- 200 a year. Tooling for the whole robot may cost 20,000 euros.
- The part closes the left side of a robot's turning tower and must let out the heat of a 25 W lift motor. The arm and its plates are always in front of the tower; drops get spilled there, and surfaces are wiped with 70% ethanol.
- Datum: the tower's axis at bench height; x right, y rear, z up.
- Below lies the turntable (z = 44, radius 174), above a trim band (z = 774, edge at x = -101 and radius 175).
- Metal strips border it: in front up to x = -40.5, face at y = 70; behind up to x = -12.75, face at y = 174.
- The supporting aluminium spine has its flat side at x = -41.
- The motor reaches from there to x = -91, between y = 85 and 127 and z = 45 and 87.
- Room air is 15 to 40 °C.

A tall, thin skin with openings, in small numbers, suits resin casting: polyurethane, 3 mm thick, painted. An injection mould of this length should exceed the tooling budget.

The motor's end at x = -91 fixes the foot. The side stands at x = -95 there, which leaves 1 mm inside the wall, and bows out to -109 mm at mid-height.

Seventeen slots, 7 mm high and 40 mm apart, let warm air out along the whole height. They sit in the round back and just turn the corner, away from the plates and their spills. They need a mould core that draws to the rear.

Two pillars of 13 mm bridge the wide gap to the spine. Each takes a long M4 screw, its head sunk below the surface, through a 5.2 mm hole that lets the resin move.

The cover is 729 mm tall. From 20 to 40 °C it outgrows the spine by about 0.73 x 0.08 x 20 = 1.2 mm. Gaps of 0.5 mm at its two ends would take up only 1.0 mm, so at 40 °C it would be 0.2 mm too long and jam between turntable and band. Each gap is therefore 0.7 mm; the two take up 1.4 mm, which leaves 0.2 mm free.

The model, in build123d:

```python
"""Grey cover."""

from math import cos, pi, radians, sin
from build123d import *

BASE_TURN = -11.5
SEAT_Z = 17
SOCKET_ANGLE, SOCKET_R, SOCKET_Z = 45, 172, 15
MAIN_H = 15
POST_Z = 6
STEM_Z = 31
RING_TOP = 33
RING_PINS = [(18, 0), (-18, 0)]
TABLE_TOP = 38
STEP_Z = 44
TOWER_Y, TOWER_R, TOWER_TOP, COVER_WALL, COVER_EDGE, COVER_GAP = 70, 174, 774, 3, 5, 0.5
TOWER_LEAN = 0.3  # of its round back
END_GAP = 0.7  # below and above the cover, as the resin swells more than the spine
BLUE_SIDE = [(136, STEP_Z), (83, 400), (60, TOWER_TOP)]
GREY_SIDE = [(-95, STEP_Z), (-109, 450), (-100, TOWER_TOP)]
RIBS = [78 + 40 * k for k in range(17)]
VENT_X = -34
VENT_H = 7
BAND_H = 7
CAP_TOP = 797
SLOT_W = 54
STRIP_W = 13.5
STRIPS = [Pos(s * (SLOT_W + STRIP_W) / 2, TOWER_Y) for s in (-1, 1)] + [Pos(-6, TOWER_R) * Rot(0, 0, 180)]
SPINE_LEFT = -41
SPINE_RIGHT = 55
SPINE_WALL = 5
WEB_Y = 100
PORTS = [(46, 83), (-45.5, 79), (-45.5, 150), (24, 163)]  # screw ports
RAIL_HOLES = [754 - 60 * k for k in range(12)]
BLOCK_Y = 72
BLOCK_Z = 160.5
SENSOR_X, SENSOR_Z = 21, 759
BELT_X, BELT_Y, DRIVE_Z, IDLER_Z, CLAMP_Z = -23.5, 106, 66, 771, 176  # lift belt
CLAMP_T = 4.6
CLAMP_RISE = 8.5
WEIGHT_X = 7
WEIGHT_Y = 132.5
WEIGHT_Z = 652.5
WEIGHT_L = 80
SHOE_T = 3
TRIMS = 4
TRIM_T = 3
FEED_Y = 91
FEED_Z = 440
LUG_X = 22.5
PITCH = 3
BELT_T = 1.3
DRIVE_TEETH = 24
TOWER_MOTOR = (82, 98)
ELBOW_MOTOR = (0, 200)
WRIST_MOTOR = (6, 113)
MOTOR_PLATE_T = 3
UPPER_ARM, FOREARM, ELBOW_Z, WRIST_Z, GRIPPER_Z = 218, 204, 175, 122.5, 106
ELBOW_POSE, WRIST_POSE = 172, 22
DECK_Z = 9
DECK_T = 2
SHAFT_TOP = -2
ARM_Z = -7
BELLY_Z = -11
FORE_Z = -3
FORE_BELLY_Z = -6.5
FLANGE_Z = -24.5
SHELL_FLAT = ELBOW_Z + FLANGE_Z - WRIST_Z - 0.3
HUB_Z = WRIST_Z + DECK_Z - ELBOW_Z
FRAME_TOP = -5
FRAME_Z = -9
CHEEK_X = 50.5
BOSS_Z = -26
GUIDE_Y = 62.5
SCREW_Y = 64
SCREW_Z = -27.9
GEAR_M = 0.5
GEAR_TEETH = 32
MOTOR_TEETH = 26
GEAR_RISE = 16
GEAR_SPAN = GEAR_M * (GEAR_TEETH + MOTOR_TEETH) / 2
SLIDER_X = 18
SLIDER_Z = -19
SLIDER_H = 13.5
SLIDER_REACH = 29.5
ROOT_Y = 78.5
ROOT_Z = -34
FINGER_T = 6
UP, DOWN, LEFT, RIGHT, FRONT, BACK = Rot(0, 0, 0), Rot(180, 0, 0), Rot(0, -90, 0), Rot(0, 90, 0), Rot(90, 0, 0), Rot(-90, 0, 0)
BASE = Rot(0, 0, BASE_TURN)
SOCKET = Rot(0, 0, SOCKET_ANGLE) * Location(Plane((SOCKET_R, 0, SOCKET_Z), (0, 1, 0), (1, 0, 0)))
TOWER_DRIVE = Pos(*TOWER_MOTOR, TABLE_TOP) * Rot(0, 180, 0)
MOTOR_PLATE = Pos(*TOWER_MOTOR, TABLE_TOP - MOTOR_PLATE_T)
LIFT_DRIVE = Pos(SPINE_LEFT, BELT_Y, DRIVE_Z) * RIGHT
IDLER = Pos(SPINE_LEFT, BELT_Y, IDLER_Z) * LEFT
WEIGHT = Pos(WEIGHT_X, WEIGHT_Y, WEIGHT_Z)
CONTROLLER = Location(Plane((SPINE_RIGHT + 6, 116, 250), (0, 1, 0), (1, 0, 0)))
ARM = Pos(0, -UPPER_ARM, ELBOW_Z)
ELBOW = ARM * Rot(0, 0, ELBOW_POSE)
FORE = ELBOW * Pos(0, -FOREARM, WRIST_Z - ELBOW_Z)
WRIST = FORE * Rot(0, 0, WRIST_POSE)
GRIPPER = WRIST * Pos(0, 0, GRIPPER_Z - WRIST_Z)
ELBOW_DRIVE, WRIST_DRIVE = (Pos(*at, DECK_Z + DECK_T) * Rot(0, 180, 0) for at in (ELBOW_MOTOR, WRIST_MOTOR))
GRIP_DRIVE = Pos(CHEEK_X, SCREW_Y + GEAR_SPAN * cos(radians(GEAR_RISE)), SCREW_Z + GEAR_SPAN * sin(radians(GEAR_RISE))) * RIGHT
GRIP_BOARD = Pos(0, 25, -12) * Rot(0, 180, 0)
BRACKETS = [Pos(SPINE_RIGHT - SPINE_WALL, FEED_Y + 2.5, FEED_Z - 30) * LEFT, Pos(LUG_X, FEED_Y + 2.5, ELBOW_Z - 6) * RIGHT * Rot(0, 0, 180)]
JAWS = [Pos(s * SLIDER_X, 0, 0) for s in (1, -1)]
ROOTS = [Pos(s * SLIDER_REACH, ROOT_Y, ROOT_Z) * way for s, way in ((1, RIGHT), (-1, LEFT))]
ADD, CUT, KEEP = Mode.ADD, Mode.SUBTRACT, Mode.INTERSECT
THREAD_PITCH = {1.6: 0.35, 2: 0.4, 2.5: 0.45, 3: 0.5, 4: 0.7, 5: 0.8, 6: 1}
CLEARANCE = {1.6: 1.8, 2: 2.4, 2.5: 2.9, 3: 3.4, 4: 4.5, 5: 5.5}


def polar(r, angle):
    return r * cos(radians(angle)), r * sin(radians(angle))


def around(r, n, start=0):
    return [polar(r, start + 360 * k / n) for k in range(n)]


def both_sides(*spots):
    return [(s * x, y) for x, y in spots for s in (1, -1)]


def level(spots, z, way=UP):
    return [Pos(x, y, z) * way for x, y in spots]


def tip_r(teeth):
    return teeth * PITCH / (2 * pi) - 0.38


def disc(d, z0, z1, mode=ADD):
    with Locations((0, 0, (z0 + z1) / 2)):
        Cylinder(d / 2, abs(z1 - z0), mode=mode)


def block(x0, x1, y0, y1, z0, z1, mode=ADD):
    with Locations(((x0 + x1) / 2, (y0 + y1) / 2, (z0 + z1) / 2)):
        Box(abs(x1 - x0), abs(y1 - y0), abs(z1 - z0), mode=mode)


def prism(face, z0, z1, mode=ADD, taper=0):
    extrude(Pos(0, 0, z0) * face, z1 - z0, (0, 0, 1), taper=taper, mode=mode)


def outline(*corners):
    """A face through corners (x, y), or (x, y, radius) where they are rounded."""
    with BuildSketch() as face:
        Polygon(*[c[:2] for c in corners], align=None)
        for x, y, r in (c for c in corners if len(c) == 3):
            fillet(face.vertices().sort_by_distance((x, y, 0))[0], r)
    return face.sketch


CLAMPS = [Pos(BELT_X, BELT_Y + s * (tip_r(DRIVE_TEETH) + BELT_T), z) * way for s, z, way in ((-1, CLAMP_Z, BACK), (1, WEIGHT_Z + CLAMP_RISE, FRONT * Rot(0, 0, 180)))]
WEIGHT_ENDS = [Pos(0, 0, WEIGHT_L / 2), Pos(0, 0, -WEIGHT_L / 2) * Rot(0, 180, 0)]
SERVO_HOLES, FLAT_HOLES, ARM_HOLES = both_sides((15.5, 15.5), (15.5, -15.5)), around(15, 3, 90), both_sides((24, 250), (24, 271))
ARM_BOSSES, FORE_BOSSES = both_sides((29, 62), (29, 150), (29, 215)), [(-14.5, 78), (31, 78), (-21, 168), (31, 168)]
HOOD_POSTS, POST_H, SHOE_HOLES = both_sides((17, 23), (46.5, 273)), 25, both_sides((25, 10))
POST_TOP = DECK_Z + DECK_T + POST_H
CONTROLLER_HOLES, GRIP_BOARD_HOLES = both_sides((25, 40), (25, -40)), both_sides((18, 0))
BOARD_T = 1.6
CAP, BUTTON, SUNK, PAN = "ISO4762", "ISO7380", "ISO10642", "ISO7045"


class Screws:
    """A set of like screws. Places lie on the tapped face, z out of it; grip is what they clamp; frames carry the set into the product."""
    def __init__(self, kind, d, length, grip, places, frames=[UP]):
        self.kind, self.d, self.length, self.grip, self.places, self.frames = kind, d, length, grip, places, frames

    def head_d(self):
        return {CAP: 1.5 * self.d + 1, BUTTON: 1.9 * self.d, SUNK: 2.24 * self.d, PAN: {3: 5.6}.get(self.d, 2 * self.d)}[self.kind]

    def tap(self, through=0):
        pitch = THREAD_PITCH[self.d]
        depth = self.length - self.grip + 2 * pitch
        with Locations(*self.places):
            disc(self.d, -(through or depth), 0, CUT)
            if not through:
                disc(self.d - pitch, -depth - 3 * pitch, 0, CUT)

    def clear(self, recess=0):
        with Locations(*self.places):
            disc(CLEARANCE[self.d], 0, self.grip, CUT)
            if self.kind == SUNK:
                with Locations((0, 0, self.grip - self.head_d() / 4)):
                    Cone(0, self.head_d() / 2, self.head_d() / 2, mode=CUT)
            if recess:
                disc(self.head_d() if self.kind == SUNK else round(2 * self.head_d() + 1.4) / 2, self.grip, self.grip + recess, CUT)


FINGERS = [GRIPPER * jaw * root for jaw, root in zip(JAWS, ROOTS)]
SCREWS = {
    "Post screw": Screws(CAP, 3, 10, 2.5, level(around(6, 2), POST_Z, DOWN), [BASE]),
    "Nest screw": Screws(CAP, 3, 30, STEM_Z - POST_Z, level(around(6, 2, 90), STEM_Z, DOWN), [BASE]),
    "Inner ring screw": Screws(CAP, 5, 20, 11, level(around(32.5, 8, 22.5), SEAT_Z, DOWN), [BASE]),
    "Outer ring screw": Screws(CAP, 5, 12, 3.3, level(around(52.5, 8, 22.5), SEAT_Z + MAIN_H)),
    "Base wheel screw": Screws(CAP, 4, 12, 5.5, level(around(75, 4), SEAT_Z), [BASE]),
    "Slip ring screw": Screws(CAP, 3, 6, 0, level(RING_PINS, RING_TOP)),  # their heads stand free in holes of the turntable, so the housing floats
    "Socket plate screw": Screws(BUTTON, 3, 8, 1.5, level(both_sides((26.5, 0)), 0), [BASE * SOCKET]),
    "Spine screw": Screws(CAP, 5, 20, 8.5, level(PORTS, STEP_Z, DOWN)),
    "Cap screw": Screws(CAP, 5, 20, BAND_H + 3, level(PORTS, TOWER_TOP)),
    "Rail screw": Screws(CAP, 4, 14, 9.7, [Pos(0, WEB_Y, z) * FRONT for z in RAIL_HOLES[:9:2] + RAIL_HOLES[-1:]]),
    "Tower motor screw": Screws(SUNK, 3, 6, MOTOR_PLATE_T, level(SERVO_HOLES, 0), [TOWER_DRIVE]),
    "Motor plate screw": Screws(BUTTON, 4, 8, MOTOR_PLATE_T, level([(28, -14), (28, 11)], 0), [MOTOR_PLATE]),
    "Sensor screw": Screws(BUTTON, 3, 8, 4, [Pos(SENSOR_X, WEB_Y, SENSOR_Z) * FRONT]),
    "Lift motor screw": Screws(BUTTON, 3, 8, SPINE_WALL, level(SERVO_HOLES, 0), [LIFT_DRIVE]),
    "Idler screw": Screws(BUTTON, 5, 10, 3, [UP], [IDLER]),
    "Idler plate screw": Screws(BUTTON, 4, 8, 3, level([(-24, 11), (-24, -11)], 0), [IDLER]),
    "Clamp screw": Screws(SUNK, 3, 10, CLAMP_T, level([(-7.5, y) for y in (-12, 0, 12)], 0), CLAMPS),
    "Trim screw": Screws(BUTTON, 3, 20, SHOE_T + TRIMS * TRIM_T, level(SHOE_HOLES, 0), [WEIGHT * WEIGHT_ENDS[0]]),
    "Shoe screw": Screws(SUNK, 3, 8, SHOE_T, level(SHOE_HOLES, 0), [WEIGHT * WEIGHT_ENDS[1]]),
    "Bracket screw": Screws(SUNK, 3, 6, 3, [UP], BRACKETS),
    "Controller screw": Screws(BUTTON, 3, 12, 6 + BOARD_T, level(CONTROLLER_HOLES, -6), [CONTROLLER]),
    "Blue lower screw": Screws(CAP, 4, 55, 51, [Pos(SPINE_RIGHT, 97, 183) * RIGHT]),
    "Blue upper screw": Screws(CAP, 4, 10, 5, [Pos(SPINE_RIGHT, 97, 618) * RIGHT]),
    "Grey cover screw": Screws(CAP, 4, 60, 55, [Pos(SPINE_LEFT, 97, z) * LEFT for z in (218, 658)]),
    "Block screw": Screws(CAP, 4, 10, 5.5, [Pos(x, BLOCK_Y, BLOCK_Z + z) * FRONT for x, z in both_sides((13, 13), (13, -13))]),
    "Arm screw": Screws(CAP, 4, 14, 4, level(ARM_HOLES, ARM_Z), [ARM]),
    "Arm deck screw": Screws(BUTTON, 3, 8, DECK_T, level(ARM_BOSSES, DECK_Z), [ARM]),
    "Belly screw": Screws(SUNK, 3, 10, ARM_Z - BELLY_Z, level(ARM_BOSSES[2:], ARM_Z, DOWN), [ARM]),
    "Hood post screw": Screws(SUNK, 3, 6, DECK_T, level(HOOD_POSTS, DECK_Z + DECK_T, DOWN), [ARM]),
    "Hood screw": Screws(BUTTON, 3, 16, 11, level(HOOD_POSTS, POST_TOP), [ARM]),
    "Flat motor screw": Screws(BUTTON, 3, 6, DECK_T, level(FLAT_HOLES, 0), [ARM * ELBOW_DRIVE, FORE * WRIST_DRIVE]),
    "Wheel screw": Screws(SUNK, 3, 10, 5, level(around(9.7, 3, 90), SHAFT_TOP), [ELBOW, WRIST]),
    "Capsule screw": Screws(BUTTON, 3, 6, 2, level(around(9.5, 3, 30), 3), [ELBOW, WRIST]),
    "Hub screw": Screws(CAP, 4, 16, 7.5, level(around(14, 4, 45), HUB_Z, DOWN), [ELBOW]),
    "Forearm deck screw": Screws(BUTTON, 3, 8, DECK_T, level(FORE_BOSSES, DECK_Z), [FORE]),
    "Forearm belly screw": Screws(SUNK, 3, 8, FORE_Z - FORE_BELLY_Z, level(FORE_BOSSES, FORE_Z, DOWN), [FORE]),
    "Shell screw": Screws(SUNK, 3, 25, SHELL_FLAT - DECK_Z, level([(x, FOREARM + y) for x, y in around(28, 3, 90)], DECK_Z), [FORE]),
    "Gripper screw": Screws(BUTTON, 3, 10, FRAME_TOP - FRAME_Z, level(around(9.5, 3, 30), FRAME_TOP, DOWN), [GRIPPER]),
    "Lid screw": Screws(BUTTON, 3, 6, 2.5, level(both_sides((14, 47)), FRAME_TOP), [GRIPPER]),
    "Collar screw": Screws(SUNK, 3, 8, -FRAME_TOP - 0.3, level(both_sides((17, -11)), FRAME_TOP), [GRIPPER]),
    "Housing screw": Screws(SUNK, 3, 12, 6, level([*both_sides((21, 46)), (0, -16.5)], BOSS_Z, DOWN), [GRIPPER]),
    "Grip board screw": Screws(BUTTON, 3, 6, BOARD_T, level(GRIP_BOARD_HOLES, 0), [GRIPPER * GRIP_BOARD]),
    "Grip rail screw": Screws(CAP, 3, 8, 3, level([(x, GUIDE_Y) for x in (-40, 0, 40)], FRAME_Z, DOWN), [GRIPPER]),
    "Slider screw": Screws(CAP, 3, 16, SLIDER_H, level(both_sides((5, GUIDE_Y - 7.5), (5, GUIDE_Y + 7.5)), SLIDER_Z, DOWN), [GRIPPER * j for j in JAWS]),
    "Grip motor screw": Screws(PAN, 1.6, 3, 1.4, level(both_sides((4.5, 0)), 0), [GRIPPER * GRIP_DRIVE]),
    "Camera screw": Screws(SUNK, 2, 8, FRAME_TOP - FRAME_Z, level(both_sides((7, 83)), FRAME_Z), [GRIPPER]),
    "Finger screw": Screws(CAP, 3, 12, FINGER_T, [UP], FINGERS),
}


def tower_body(inset=0):
    with BuildPart() as body:
        with Locations((0, 0, (STEP_Z + TOWER_TOP) / 2)):
            Cone(TOWER_R - inset, TOWER_R - inset - TOWER_LEAN, TOWER_TOP - STEP_Z)
        block(-200, 200, -200, TOWER_Y + inset, 0, CAP_TOP, CUT)
        with BuildSketch(Plane.XZ):
            with BuildLine():
                blue = Spline([(x - inset, z) for x, z in BLUE_SIDE])
                grey = Spline([(x + inset, z) for x, z in GREY_SIDE])
                Line(blue @ 0, grey @ 0)
                Line(blue @ 1, grey @ 1)
            make_face()
        extrude(amount=200, both=True, mode=KEEP)
        fillet([e for e in body.edges() if e.length > 700], COVER_EDGE - inset)
    return body.part


def tower_cover(side, screws):
    """One side of the tower's skin, from the front strip round to the rear one, with its bosses."""
    front, rear = side * (SLOT_W / 2 + STRIP_W + COVER_GAP), STRIPS[2].position.X + side * (STRIP_W / 2 + COVER_GAP)
    with BuildPart() as cover:
        add(tower_body())
        with BuildPart(mode=CUT):
            add(tower_body(COVER_WALL))
            with Locations(*[p for s in screws for p in s.places]):
                disc(13, 0, 90, CUT)
        prism(outline((front, 0), (front, 120), (rear, 120), (rear, 200), (-side * 200, 200), (-side * 200, 0)), 0, CAP_TOP, CUT)
        block(-200, 200, 0, 200, STEP_Z + END_GAP, TOWER_TOP - END_GAP, KEEP)
        for s in screws:
            with Locations(*s.places):  # wide, as the resin shrinks and swells more than the spine
                disc(5.2, 0, s.grip, CUT)
                disc(8.5, s.grip, s.grip + 12, CUT)
    return cover.part


with BuildPart() as cover:
    add(tower_cover(-1, [SCREWS["Grey cover screw"]]))
    with BuildPart(mode=CUT):
        with BuildSketch(Plane.XZ), Locations(*[(VENT_X - 50, z) for z in RIBS]):
            SlotOverall(100, VENT_H)
        extrude(amount=-TOWER_R)
        disc(2 * (TOWER_R - 2 * COVER_WALL), 0, CAP_TOP, CUT)

result = cover.part
```
